A grab rail of 28 mm steel tube with a 3 mm wall runs alongside a 70 mm square beam, with its centreline 103 mm from the beam's face. Each of its two ends needs a foot by which the rail can be taken off; the beam offers two M8 threads per foot, 28 mm to either side of the tube's axis along the beam, in a face that is flat over 50 mm of its height. Someone may lean on the rail near one end with 500 N downward. At two per machine, 120 feet a year are needed.

The lean is what loads the foot: 500 N × 0.103 m = 51.5 N m tries to roll it off the beam. A plate 44 mm high stays on the flat and pivots on its lower edge, 22 mm below the screws. The two screws then pull 51.5 / 0.022 = 2.3 kN between them, light work for M8.

I cut it by laser from 7.9 mm S235 and weld the tube to its middle. From the tube's edge to a screw is 14 mm, so 1.17 kN bends the plate to about 35 MPa.

Its length of 80 mm leaves 12 mm from the centre of each 9 mm screw hole to the end. The screw heads stay clear of the weld. An 8 mm hole in the centre opens into the tube and lets hot air out while the second end is welded.

The part in build123d (millimetres):

```python
"""Rail foot."""

import math
from build123d import *

T8 = 7.94
CLEAR = {4: 4.5, 5: 5.5, 6: 6.6, 8: 9, 10: 11, 12: 13.5, 16: 17.5}
RAIL_FOOT = (80, 44)
RAIL_SCREWS = 28


def holes(d, places):
    with Locations(*places):
        Hole(d / 2)


def belt(*wheels):
    """An outline stretched counter-clockwise round (x, y, radius): 0 is a sharp corner, a negative radius a hollow one."""
    runs = []
    for (x0, y0, r0), (x1, y1, r1) in zip(wheels, wheels[1:] + wheels[:1]):
        a = math.atan2(y1 - y0, x1 - x0) + math.asin((r0 - r1) / math.hypot(x1 - x0, y1 - y0))
        runs.append(((x0 + r0 * math.sin(a), y0 - r0 * math.cos(a)), (x1 + r1 * math.sin(a), y1 - r1 * math.cos(a)), (math.cos(a), math.sin(a))))
    with BuildSketch() as s:
        with BuildLine():
            for (start, end, way), (onward, _, _) in zip(runs, runs[1:] + runs[:1]):
                Line(start, end)
                if math.dist(end, onward) > 1e-6:
                    TangentArc(end, onward, tangent=way)
        make_face()
    return s.sketch


def panel(x0, x1, y0, y1, r=2):
    return belt((x0 + r, y0 + r, r), (x1 - r, y0 + r, r), (x1 - r, y1 - r, r), (x0 + r, y1 - r, r))


w, h = RAIL_FOOT
with BuildPart() as p:
    extrude(panel(-w / 2, w / 2, -h / 2, h / 2, 4), T8)
    holes(CLEAR[8], [(-RAIL_SCREWS, 0), (RAIL_SCREWS, 0)])
    Hole(4)  # vent

result = p.part
```
